Four spring clamps in a terminal block press their wires on this conductor, which joins them at 24 A and must survive 300 A for one second. Measured from the middle of its main strip's underside, the upright contact faces stand at ±20 and ±31.5 mm, facing the middle, and wires bear on them 3 to 6 mm up. A steel sleeve surrounds each contact: 3.7 mm wide inside, its rear plate 1.0 mm behind the contact face, with side windows 1.2 mm high centred 2.4 and 4.8 mm up to fix it. Jumper pins need 1.8 × 1.4 mm holes at −7.3 and −2.8 mm. The housing slot is 4.5 mm wide, and the earthed rail, 11.1 mm below, needs 8 mm of air. A wire may be pulled up with 50 N. The cabinet is dry; a million are made yearly.

300 A for a second calls for about 2.5 mm² of copper throughout. A flat strip 1.0 mm thick cannot give that: lifting a 3.1 mm inner wall out of a 4.3 mm strip leaves 1.2 mm to feed the outer one. So two arms fold under the front edge, run beneath the inner contacts, and step up 1.1 mm to bring the outer walls level.

The bar is stamped from tinned 1.0 mm ETP copper strip. With no joint, there is none to heat or loosen. The narrowest place, behind the fold reliefs, has 2.5 mm²; the folds have 2.6 and the strip beside the windows 2.9.

The folds close to a 0.1 mm gap, which leaves 10.0 mm of air to the rail. They are the hardest-worked copper and should be checked for cracks.

Each wall has two pairs of lugs, 4.3 mm across, staked in the sleeve's windows. The wall tops lean back 15° to lead the wire in. Two more windows sit at 2.4 and 6.3 mm.

The model, in build123d:

```python
"""Current bar. One piece of copper for all four clamps, as set or as stamped. Origin: the middle of its main strip's underside.
Heights such as BAR_Z, LUG_Z and WALL_TOP count from the block's sole, 16.6 mm lower."""

from math import radians, tan
from build123d import *

CLAMP_PITCH = 11.5
METAL_W = 4.3
STRIP_W = 3.1
BAR_T, BAR_R, BAR_Z, FOLD_GAP = 1.0, 0.8, 16.6, 0.1
ARM_Z = BAR_Z - FOLD_GAP - BAR_T
FOLD_X, FOLD_L, FOLD_ROOT = 9.5, 2.6, -0.7
FOLD_SPREAD = 0.3  # a side: a fold is stamped narrower and open, and coined shut when the lugs are staked
FOLD_RELIEF = [(8.4, -METAL_W / 2), (9.3, FOLD_ROOT), (12.3, FOLD_ROOT), (13.2, -METAL_W / 2)]
BACK_EDGE = [(14, 0), (14, STRIP_W / 2), (12.4, 1.8), (12.4, METAL_W / 2)]  # keeps 2.5 mm2 of copper behind the relief
WALL_X, WALL_TOP = 20.0, 26.2  # the contact face
LEAD_Z, LEAD_ANGLE = 25.0, 15  # the wall's lead-in is bent, not coined
LUG_Z, LUG, STAMPED_LUG = (19.0, 21.4), (METAL_W, 1.2), (4.5, 1.0)  # across both edges, and high
STAKE_D, STAKE_DEPTH = 0.7, 0.25
JUMPER_X = (-7.3, -2.8)
WINDOW_X, WINDOW = (*JUMPER_X, 2.4, 6.3), (1.8, 1.4, BAR_T / 2)
RISE_X = 14.5  # a stamped arm climbs from here to its step, so that all four walls stand level before the folds are shut
STEP_X, STEP_ANGLE = 21.5, 35


class Outline(BaseSketchObject):
    """A polygon whose corners are rounded where they have a radius."""

    def __init__(self, corners, mode=Mode.ADD):
        face = Face(Wire.make_polygon([c[:2] for c in corners]))
        for x, y, radius in (c for c in corners if len(c) == 3):
            face = face.fillet_2d(radius, [face.vertices().sort_by_distance((x, y, 0))[0]])
        super().__init__(face if face.normal_at().Z > 0 else -face, mode=mode)


def strip(line, thickness, width):
    """Strip bent along a middle line that is drawn in the side view."""
    with BuildPart() as bent:
        with BuildSketch(Plane.XZ):
            trace(line, line_width=thickness)
        extrude(amount=width / 2, both=True)
    return bent.part


def wall_corners(shift):
    """Middle line of a contact wall from its foot to its lead-in."""
    x = WALL_X + BAR_T / 2 + shift
    lean = (WALL_TOP - LEAD_Z) * tan(radians(LEAD_ANGLE))
    return [(x, BAR_T / 2), (x, LEAD_Z - BAR_Z), (x + lean, WALL_TOP - BAR_Z)]


def bar_line():
    """From the bar's middle to an inner clamp."""
    with BuildLine() as middle:
        FilletPolyline((0, BAR_T / 2), *wall_corners(0), radius=BAR_R + BAR_T / 2)
    return middle.wire()


def arm_line(stamped=False):
    """From a fold, under the inner clamp, to an outer clamp. As stamped it begins lower, at the open fold."""
    z, low, run = -FOLD_GAP - BAR_T / 2, -2 * BAR_R - BAR_T / 2, (BAR_Z - ARM_Z) / tan(radians(STEP_ANGLE))
    start = [(FOLD_X, low), (RISE_X, low)] if stamped else [(FOLD_X, z)]
    with BuildLine() as middle:
        FilletPolyline(*start, (STEP_X, z), (STEP_X + run, BAR_T / 2), *wall_corners(CLAMP_PITCH), radius=BAR_R + BAR_T / 2)
    return middle.wire()


def bar_layer(line, shift, lug):
    """Half of the bar's upper layer, or an arm, with the lugs of its contact wall."""
    start = line @ 0
    with BuildPart() as layer:
        add(strip(line, BAR_T, STRIP_W))
        with BuildSketch(Plane.XY.offset(start.Y)):
            Outline([(start.X, 0), *BACK_EDGE, (start.X, METAL_W / 2)])
        extrude(amount=BAR_T / 2, both=True)
        with BuildSketch(Plane.XY.offset(start.Y)):
            Outline(FOLD_RELIEF)
        extrude(amount=BAR_T / 2, both=True, mode=Mode.SUBTRACT)
        with BuildSketch(Plane.YZ.offset(WALL_X + shift)), Locations([(0, z - BAR_Z) for z in LUG_Z]):
            Rectangle(*lug)
        extrude(amount=BAR_T)
    return layer.part


stamped = False

lug, gap, spread = (STAMPED_LUG, 2 * BAR_R, FOLD_SPREAD) if stamped else (LUG, FOLD_GAP, 0)
fold_y = FOLD_ROOT if stamped else BAR_T + (gap - METAL_W) / 2
upper, arm = bar_layer(bar_line(), 0, lug), bar_layer(arm_line(stamped), CLAMP_PITCH, lug)
with BuildPart() as bar:
    # The fold at the front edge, and the two layers that it joins
    with BuildSketch(Plane.YZ.offset(FOLD_X + spread)):
        with BuildLine():
            top = Line((0, BAR_T / 2), (fold_y, BAR_T / 2))
            turn = JernArc(top @ 1, top % 1, (BAR_T + gap) / 2, 180)
            PolarLine(turn @ 1, -fold_y, 0)
        trace(line_width=BAR_T)
    extrude(amount=FOLD_L - 2 * spread, dir=(1, 0, 0))
    add([upper, arm])
    # Full width beside the jumper windows
    with BuildSketch():
        Outline([(0, -METAL_W / 2), *FOLD_RELIEF[:2], (0, FOLD_ROOT)])
    extrude(amount=BAR_T)
    if not stamped:
        # The staking punch spreads each lug in its window
        for side in (-1, 1):
            with Locations([(WALL_X + BAR_T / 2 + shift, side * (METAL_W - STAKE_DEPTH) / 2, z - BAR_Z) for shift in (0, CLAMP_PITCH) for z in LUG_Z]):
                Cone(STAKE_D / 2, STAKE_D / 2 - STAKE_DEPTH, STAKE_DEPTH, rotation=(90 * side, 0, 0), mode=Mode.SUBTRACT)
    mirror(about=Plane.YZ)
    with BuildSketch(), Locations([(x, 0) for x in WINDOW_X]):
        RectangleRounded(*WINDOW)
    extrude(amount=BAR_T, mode=Mode.SUBTRACT)

result = bar.part
```
